Design the blade for those propellers of a spraying drone that turn anticlockwise seen from above; two make a propeller. Each swings on an upright bush, 9.95 mm in diameter, 32 mm from the rotor's axis. Steel washers of 20 mm leave 6.5 mm between them for the root; a wave spring presses them on it with 55 N, which takes up its tolerance and gives the pivot some friction. The hub reaches 12 mm round the pivot. For packing the blade must swing at least 100° each way past a 30 mm spacer on the rotor's axis. The next rotor is 824 mm away, and 50 mm must stay free between discs, so the tip may reach 355 mm from the pivot. A blade lifts 31 N at 2,550 rpm in hover and 75 N at 4,000 rpm. Hirers strike crops and posts with them, so they must be cheap to replace: 12,000 a year.

A twisted aerofoil that is often broken and made 12,000 times a year should be moulded. I use glass-filled nylon, fed from a small flat at the root so that the fibres run outward along the blade.

The tip is 349 mm from the pivot. Seen from above, the blade is widest, 60 mm, at 92 mm, where the pitch is 21°; width and pitch fall toward the tip, to 14 mm and 9°. Thickness goes from 5.9 mm near the root to 1.6 mm, with a blunt 0.8 mm added at the trailing edge so that it fills.

The root is a 24 mm disc, 6.5 mm thick, with a 10.2 mm bore. The blade weighs about 70 g and pulls with 2 kN at 4,000 rpm, or 22 MPa beside the bore. That pull also works against the lift's upward bend. What bending stays in the neck needs a spin test. The neck keeps a full section, fading into the aerofoil by 42 mm, and is narrow enough to swing past the spacer.

CAD program (CadQuery, mm):

```python
"""Blade CCW. Along x from its pivot, leading edge toward +y."""

import math
import cadquery as cq


def tan(degrees):
    return math.tan(math.radians(degrees))


HUB_END_R = 12
BLADE_ROOT_T = 6.5
BUSH_D = 10
BLADE_ROWS = [(0.5, 11.2, -11.2, 0, 5.6), (10, 12, -12.2, 0, 5.7), (22, 12.8, -15, 2, 5.9), (40, 15, -27, 13, 5.9), (65, 18, -39, 20, 5.4), (92, 19, -41, 21, 4.8),
              (135, 19, -39, 18, 4.2), (190, 17, -31, 14, 3.7), (250, 14, -23, 12, 3), (300, 11, -17, 10, 2.4), (332, 7, -14, 9, 2), (349, 2, -12, 9, 1.6)]
TRAILING_EDGE, CAMBER, BLADE_NECK = 0.8, 0.05, 42  # along the neck a full section runs out into the aerofoil


def camber_line(row, share):
    """(y, z) on a blade section's middle line; share runs from 0 at the leading edge to 1 at the trailing edge."""
    _, lead, trail, pitch, _ = row
    y = lead + (trail - lead) * share
    return y, y * tan(pitch) + 4 * CAMBER * (lead - trail) * min(pitch / 6, 1) * share * (1 - share)


def blade_section(row):
    """A cambered four-digit aerofoil with a blunt trailing edge; toward the root it fills out to nearly the thickness of the eye."""
    def skin(share, side):
        y, z = camber_line(row, share)
        half = 5 * row[4] * (0.2969 * share ** 0.5 - 0.126 * share - 0.3516 * share ** 2 + 0.2843 * share ** 3 - 0.1036 * share ** 4)
        half += full * (row[4] / 2 * (1 - abs(2 * share - 1) ** 3) ** 0.5 - half)
        return cq.Vector(row[0], y, z + side * (half + share * TRAILING_EDGE / 2))
    full = max(1 - (row[0] / BLADE_NECK) ** 2, 0)
    points = [skin((k / 6) ** 2, math.copysign(1, k)) for k in range(-6, 7)]
    return cq.Wire.assembleEdges([cq.Edge.makeSpline(points, parameters=list(range(13))), cq.Edge.makeLine(points[-1], points[0])])


hub = (
    cq.Workplane("XZ")
    .polyline([(0, -BLADE_ROOT_T / 2), (0.2 - HUB_END_R, -BLADE_ROOT_T / 2), (-HUB_END_R, 0), (0.2 - HUB_END_R, BLADE_ROOT_T / 2), (0, BLADE_ROOT_T / 2)])
    .close()
    .revolve(360, (0, 0, 0), (0, 1, 0))
)
blade = (
    cq.Workplane(obj=cq.Solid.makeLoft([blade_section(row) for row in BLADE_ROWS]))
    .union(hub)
    .cut(cq.Workplane("XY").circle(BUSH_D / 2 + 0.1).extrude(BLADE_ROOT_T / 2, both=True))
    .cut(cq.Workplane("YZ", origin=(0.3 - HUB_END_R, 0, 0)).rect(20, 20).extrude(-5))  # a land for the gate
)

result = blade
```
